The seam between the two halves of a robot's forearm is exposed just ahead of the elbow, where the arm may brush against equipment. A small guard on each side covers it.

- Datum: the midpoint between two M3 threads, 24 mm apart along the forearm, on its flat side.
- The seam runs parallel to the line of the threads, 4.5 mm beside it.
- The threads lie in an inner lip about 3.5 mm thick, behind a 2 mm wall with clearance holes. The same screws help to hold the seam shut.
- The flat reaches 17 mm from the line of the threads on one side and 26 mm on the other.
- Nothing may catch a tether or a blanket, screw heads included.
- It carries only rubs and knocks, but must stay tight through launch vibration.
- Eight a year.

A tether slides along the arm, so the guard's ends matter most. But a strap or a blanket can also be drawn across it, and would catch on square long sides, which are steps 7 mm high. So I make it a low block, 48 by 22 mm and 7 mm high, with its top edge rounded by 6 mm all the way round. Seen from above, its corners are rounded by 8 mm, as square ones would leave a sharp ridge where two roundings meet. Its half width of 11 mm covers the seam with 6.5 mm to spare and stays on the flat.

The height comes from the screws. A seat 3 mm above the base lets an M3x8 pass the 2 mm wall and fill 3 mm of the lip. The 3 mm head then lies 1 mm below the top, in a 6 mm counterbore, where nothing can catch it. Both screws are set with a thread locker, as such short ones easily shake loose at launch.

It is milled from 6061 flat bar, which is drilled first and then screwed down on a plate through its own two holes. So no clamp is in the way when one pass cuts the outline and a corner-rounding cutter follows it round the top edge. That leaves 2 mm of flat top beside each counterbore. Bent sheet would be lighter, but it couldn't sink the heads.

CAD program (build123d, mm):

```python
"""Forearm guard."""

from build123d import *

CLEARANCE = {3: 3.4, 4: 4.5, 5: 5.5, 6: 6.6}
CAP_HEAD = {3: 5.5, 4: 7, 5: 8.5, 6: 10}  # ISO 4762
LEAD = 0.5
GUARD = (48, 22, 7)
GUARD_CORNER = 8  # seen from above; more than the top edge's rounding, which runs round it
GUARD_SCREW_PITCH = 24
GUARD_SEAT = 3
BELOW = (Align.CENTER, Align.CENTER, Align.MAX)


def outline(points, plane=Plane.XY):
    """A closed sketch through the points. A third number chamfers that corner, or rounds it if it is negative."""
    with BuildSketch(plane) as sketch:
        with BuildLine():
            Polyline(*[p[:2] for p in points], close=True)
        make_face()
        for x, y, size in (p for p in points if len(p) == 3):
            corner = sketch.vertices().sort_by_distance((x, y, 0))[0]
            chamfer(corner, size) if size > 0 else fillet(corner, -size)
    face = sketch.sketch.face()
    return face if face.normal_at().dot(plane.z_dir) > 0 else -face


def holes(places, diameter, depth):
    with Locations(*places):
        Cylinder(diameter / 2, depth, align=BELOW, mode=Mode.SUBTRACT)


def guard_places(z):
    return [Pos(side * GUARD_SCREW_PITCH / 2, 0, z) for side in (-1, 1)]


def guard_foot():
    length, width, _ = GUARD
    return [(a * length / 2, b * width / 2, -GUARD_CORNER) for a, b in ((-1, -1), (1, -1), (1, 1), (-1, 1))]


with BuildPart() as guard:
    extrude(outline(guard_foot()), GUARD[2])
    fillet(guard.edges().group_by(Axis.Z)[-1], GUARD[2] - 1)  # nothing may catch, along the arm or across it
    holes(guard_places(GUARD[2]), CLEARANCE[3], GUARD[2])
    holes(guard_places(GUARD[2]), CAP_HEAD[3] + LEAD, GUARD[2] - GUARD_SEAT)

result = guard.part
```
